Under the middle of a stone machine base, one post carries 12 kN from an air spring's mounting plate down to a foot plate 455 mm below it, and braces the frame where four hollow ties, each 150 mm square, meet it from four sides with their axes 87 mm above its lower end. An air tank 129 mm across hangs inside from the top plate, ends 108 mm above the lower end and holds up to 4 bar; it is serviced from above only. The frame stands in a clean room, and 30 posts are needed a year.

The post must take a tie on every side and a tank inside. A square hollow section of 150 x 6 mm in S235 does both: each face is as wide as its tie, and the 138 mm inside clears the tank by 4.5 mm. It is sawn to 455 mm and welded between its plates.

As the tank is serviced from above, the walls need no hand hole. They get one 8 mm vent at mid-height, 227.5 mm up, which is above the ties' top edges at 162 mm. If the tank leaks, the air escapes there and the post can't become a pressure vessel.

Strength is no issue: 12 kN on about 3,350 mm² at the vent is 3.6 MPa.

CAD program (OpenSCAD, mm):

```openscad
// Centre post.

$fn = 96;

LEG_L = 455;
TUBE = 150;
WALL = 6;
TUBE_R = 9;
VENT_D = 8;
eps = 0.01;

module rounded_rectangle(width, height, r) {
    offset(r = r)
        square([width - 2 * r, height - 2 * r], center = true);
}

// EN 10210 hollow section.
module tube_section(width) {
    difference() {
        rounded_rectangle(width, TUBE, TUBE_R);
        rounded_rectangle(width - 2 * WALL, TUBE - 2 * WALL, TUBE_R - WALL);
    }
}

module post() {
    difference() {
        linear_extrude(height = LEG_L)
            tube_section(TUBE);
        translate([0, TUBE / 2 + eps, LEG_L / 2])
            rotate([90, 0, 0])
                cylinder(h = WALL + 2 * eps, d = VENT_D);
    }
}

post();
```
